- The knee axle of a folding wheelchair leg for a dog.
- It passes, from outside to inside: a plastic cheek 3.6 mm thick, a gap of 19.3 mm, and an aluminium cheek 2.5 mm thick. Both cheeks have 6 mm reamed holes.
- In the gap a steel sleeve, 6 mm bore and 18.9 mm long, swings on it through 105°, greased.
- The outer cheek ends in a round of 12.5 mm radius about the pin.
- Radial load up to 690 N, when the chair backs into a door sill.
- It must come out for service with a hex key and must not squeeze the cheeks on to the sleeve.
- Grit, hair and splashes; 40 pieces a year.

The sleeve is steel, so the pin is phosphor bronze: the two run well together with grease, and bronze does not rust. Taken as a point load at mid-span, 690 N × 22.4 mm / 4 gives 3.9 N m, or about 185 MPa in a 6 mm pin, which drawn bronze bears.

It is turned in one piece with its head. The head is 21 mm across and 1.2 mm thick. It spreads side thrust over the plastic cheek and stays inside the cheek's round end.

The shank is 5.96 mm, for running play. Its length is 25.45 mm against 25.4 mm of cheeks and gap, so a washer and screw at the inner end tighten against the pin and not the cheeks. That end is tapped M3, 8 mm deep. A 0.4 mm chamfer eases it through the holes.

The head has a hexagon socket on the axis, 3 mm across flats and 3 mm deep from its outer face, for a second key that holds the pin while its screw is turned. The shank is free in the cheeks, so with a smooth round head the pin would turn with its screw and nothing could hold it. The socket is broached in a 3.1 mm hole drilled 4 mm deep, which leaves room for the chips. The hole ends 2.8 mm down the shank, still within the outer cheek; the pin stays solid at mid-span.

The part in build123d (millimetres):

```python
"""Knee pin. Its broad head is the knee cap; the head's underside is z = 0."""

from build123d import *

FLANGED_BUSH_T = 1  # flange thickness
PLATE_OUT = 104  # outer face from the dog's middle
HIP_FLANGE_T = 3
RUN_PLAY = 0.04
CHEEK_T = 3.6
INNER_CHEEK_T = 2.5
FORK_GAP = 19.3  # between the cheeks
INNER_CHEEK_Y = PLATE_OUT + HIP_FLANGE_T + 0.1 + FLANGED_BUSH_T
FORK_Y = INNER_CHEEK_Y + INNER_CHEEK_T
OUTER_CHEEK_Y = FORK_Y + FORK_GAP
THIGH_OUT = OUTER_CHEEK_Y + CHEEK_T
KNEE_PIN_D, CAP_D, CAP_T, KNEE_TAP = 6, 21, 1.2, 8
KNEE_PIN_L = THIGH_OUT - INNER_CHEEK_Y + 0.05
KNEE_KEY, KNEE_KEY_DEPTH = 3, 3  # hexagon socket in the head: across flats, and from the outer face
UP = (Align.CENTER, Align.CENTER, Align.MIN)
DOWN = (Align.CENTER, Align.CENTER, Align.MAX)

with BuildPart() as pin:
    Cylinder((KNEE_PIN_D - RUN_PLAY) / 2, KNEE_PIN_L, align=DOWN)
    Cylinder(CAP_D / 2, CAP_T, align=UP)
    ends = pin.edges().filter_by(GeomType.CIRCLE).group_by(Axis.Z)
    chamfer(ends[0] + ends[-1], 0.4)
    with Locations((0, 0, -KNEE_PIN_L)):  # M3
        Cylinder(3 / 2, KNEE_TAP, align=UP, mode=Mode.SUBTRACT)
        Cylinder(2.5 / 2, KNEE_TAP + 2, align=UP, mode=Mode.SUBTRACT)
    with Locations((0, 0, CAP_T)):  # drilled for the broach, with room for its chips
        Cylinder((KNEE_KEY + 0.1) / 2, KNEE_KEY_DEPTH + 1, align=DOWN, mode=Mode.SUBTRACT)
    with BuildSketch(Plane.XY.offset(CAP_T)):  # socket for the key that holds the pin
        RegularPolygon(KNEE_KEY / 2, 6, major_radius=False)
    extrude(amount=-KNEE_KEY_DEPTH, mode=Mode.SUBTRACT)

result = pin.part
```
